Design the first reduction gear behind the wheel motor of a small floor robot; 120,000 are needed a year. It turns at about 1,100 rpm on a fixed 2 mm steel pin, greased, between two bosses 7.2 mm apart. Heights count from the lower boss. The motor's acetal pinion has 12 teeth, module 0.5, profile shift +0.3, stands 16 mm away and spans -0.1 to 3.2 mm. The next acetal wheel has 48 teeth, module 0.6, shift -0.3, stands 18 mm away on the other side and spans 3.4 to 6.7 mm. Pressure angle is 20 degrees. At the motor's limit the gear passes on 0.062 N m.

The centre distances fix the teeth: 52 of module 0.5 for the motor, and 12 of module 0.6 for the next wheel. At this number the two rows are moulded as one piece. Both neighbours are acetal, so I choose PA6; unlike plastics wear each other less.

Twelve teeth would be undercut at 20 degrees, so the small row is shifted by +0.3 and the large one by -0.3 to suit its pinion. The small row carries 17 N at the limit (0.062 / 0.0036). Over 3.3 mm of shared face and a form factor of 0.35, that is about 25 MPa. The large row is 2.8 mm wide and the small one 4.1, which overlaps the next wheel at both ends. A recess 1 mm deep thins the web to 1.8 mm, closer to the teeth's own thickness, against sinks. The bore is 2.15 mm, and 0.3 mm of end play remains.

CAD program (FreeCAD, mm):

```python
"""First gear. The lower boss's face is at z = 2.3, so z is the brief's height plus 2.3."""

import math
import FreeCAD as App
import Part
from FreeCAD import Vector

STAGES = [(0.5, 12, 52), (0.6, 12, 48), (0.8, 13, 42)]  # module, pinion, wheel: 56 to 1
SHIFT, BACKLASH = 0.3, 0.08


def polar(r, degrees):
    return Vector(r * math.cos(math.radians(degrees)), r * math.sin(math.radians(degrees)), 0)


def prism(face, z0, z1):
    return face.translated(Vector(0, 0, z0)).extrude(Vector(0, 0, z1 - z0))


def cylinder(d, z0, z1):
    return Part.makeCylinder(d / 2, z1 - z0, Vector(0, 0, z0))


def teeth(module, count, shift, tooth_at):
    """A 20 degree involute gear with a tooth at the given angle."""
    pitch, pressure = module * count / 2, math.radians(20)
    base, tip, root = pitch * math.cos(pressure), pitch + module * (1 + shift), pitch - module * (1.25 - shift)
    involute = lambda a: math.tan(a) - a
    thickness = module * (math.pi / 2 + 2 * shift * math.tan(pressure)) - BACKLASH
    half = lambda r: math.degrees(thickness / (2 * pitch) + involute(pressure) - involute(math.acos(min(base / r, 1))))
    start = max(base, root)
    radii = (start, (start + tip) / 2, tip)
    gap = (start, root) if start > root else (start,)
    edges = []
    for k in range(count):
        at = tooth_at + k * 360 / count
        following = at + 360 / count
        edges.append(Part.Arc(*[polar(r, at - half(r)) for r in radii]).toShape())
        edges.append(Part.LineSegment(polar(tip, at - half(tip)), polar(tip, at + half(tip))).toShape())
        edges.append(Part.Arc(*[polar(r, at + half(r)) for r in radii[::-1]]).toShape())
        points = [polar(r, at + half(start)) for r in gap] + [polar(r, following - half(start)) for r in gap[::-1]]
        edges += [Part.LineSegment(a, b).toShape() for a, b in zip(points, points[1:])]
    return Part.Face(Part.Wire(edges))


def pinion_teeth(stage):
    return teeth(STAGES[stage][0], STAGES[stage][1], SHIFT, 180)


def wheel_teeth(stage):
    return teeth(STAGES[stage][0], STAGES[stage][2], -SHIFT, 180 / STAGES[stage][2])


gear = prism(wheel_teeth(0), 2.4, 5.2)
gear = gear.fuse(prism(pinion_teeth(1), 5.2, 9.3))
gear = gear.cut(cylinder(21, 4.2, 5.2).cut(cylinder(9.6, 4.2, 5.2)))
gear = gear.cut(cylinder(2.15, 2, 10))

result = gear
Part.show(result)
```
